One design of this part serves all the axes of a drone's ball camera, 400 a year, and holds a motor's stator in line with the output shaft's bearings. Heights are from the shaft's output flange, which is 3 mm thick: the stator is 40 mm across from 8.5 to 16.5 mm, its windings are 37 mm across and end at 20.1 mm, and two bearings of 26 mm outside diameter fill 22.5 to 32.5 mm. The supporting structure has a flat face at 26.5 mm, a bore of just over 30 mm and four M2.5 screws on a 35 mm circle. Up to 1.3 kg hangs from it, at 6 g in a landing; on one axis a 3 mm pin in the flange, 20.7 mm from the axis and reaching to 6 mm, must stop at 45 degrees each way.

The motor's air gap depends on stator and bearings sharing one axis, so both seats belong in one turned piece. I use 6061-T6, which also carries heat away from the windings.

The body is 47 mm across and starts at 4 mm, 1 mm clear of the flange. A 40.06 mm bore takes the bonded stator up to a step at 16.5 mm, and a 38 mm bore behind it clears the windings. Then comes a 5 mm wall with four M2.5 threads and a 3.5 mm hole for the motor's leads.

The bearings press into a 25.99 mm seat inside a 30 mm boss, which also centres the housing in its support. The landing load is only about 76 N, so these walls are set by fits rather than strength. A curved groove in the open rim, 3.2 mm wide and 2.4 mm deep, gives the pin its 45 degrees each way.

The model, in build123d:

```python
"""Joint housing."""

import math
from build123d import *

BUSH_HOLE = 3.5
JOINT_D = 47
JOINT_ROTOR_Z = 6.5
JOINT_FROM, JOINT_LIP, JOINT_BACK, JOINT_BOSS_D = 4, 21.5, 26.5, 30
JOINT_BEARING = (17, 26, 5)
JOINT_BEARING_Z = 22.5
JOINT_BOSS_TOP = JOINT_BEARING_Z + 2 * JOINT_BEARING[2]
JOINT_CAP_PCD = 35
JOINT_LEAD_R = 17
STOP_GROOVE_R = 20.9
STOP_GROOVE_W = 3.2
STOP_DEPTH = 2.4
STOP_ANGLE = 45
TORQUE_OD = 40
TORQUE_STACK = 8
TORQUE_Z = JOINT_ROTOR_Z + 2
JOINT_SEAT = JOINT_BEARING[1] - 0.01
HOUSING_OUT = [(JOINT_D, JOINT_FROM, 0.4), (JOINT_D, JOINT_BACK, 0.4), (JOINT_BOSS_D, JOINT_BACK), (JOINT_BOSS_D, JOINT_BOSS_TOP, 0.5)]
HOUSING_IN = [(JOINT_SEAT, JOINT_BOSS_TOP, 0.3), (JOINT_SEAT, JOINT_BEARING_Z), (24, JOINT_BEARING_Z), (24, JOINT_LIP), (TORQUE_OD - 2, JOINT_LIP),
              (TORQUE_OD - 2, TORQUE_Z + TORQUE_STACK), (TORQUE_OD + 0.06, TORQUE_Z + TORQUE_STACK), (TORQUE_OD + 0.06, JOINT_FROM, 0.5)]


def polar(radius, angle):
    return radius * math.cos(math.radians(angle)), radius * math.sin(math.radians(angle))


def square(pcd):
    """Four places on a pitch circle, on its diagonals."""
    return [polar(pcd / 2, a) for a in (45, 135, 225, 315)]


def turned(outside, inside=None):
    """The half section of a turned piece, with its chamfers and radii."""
    points = [*outside, *(inside or [(0, outside[-1][1])])]
    if not inside or inside[-1][0] == 0:
        points.append((0, outside[0][1]))
    with BuildSketch(Plane.XZ) as half:
        Polygon(*[(p[0] / 2, p[1]) for p in points], align=None)
        for d, z, size in (p for p in points if len(p) == 3):
            corner = half.vertices().sort_by_distance((d / 2, z, 0))[0]
            chamfer(corner, size) if size > 0 else fillet(corner, -size)
    return half.sketch


def stop_groove():
    with BuildSketch() as groove:
        SlotArc(Edge.make_circle(STOP_GROOVE_R, start_angle=-STOP_ANGLE, end_angle=STOP_ANGLE), STOP_GROOVE_W)
    return groove.sketch


with BuildPart() as housing:
    revolve(turned(HOUSING_OUT, HOUSING_IN), Axis.Z)
    with BuildSketch(Plane.XY.offset(JOINT_LIP)):
        with Locations(*square(JOINT_CAP_PCD)):
            Circle(1.25)  # M2.5
        with Locations((-JOINT_LEAD_R, 0)):
            Circle(BUSH_HOLE / 2)  # motor leads
    extrude(amount=JOINT_BACK - JOINT_LIP, mode=Mode.SUBTRACT)
    with BuildSketch(Plane.XY.offset(JOINT_FROM)):
        add(stop_groove())
    extrude(amount=STOP_DEPTH, mode=Mode.SUBTRACT)

result = housing.part
```
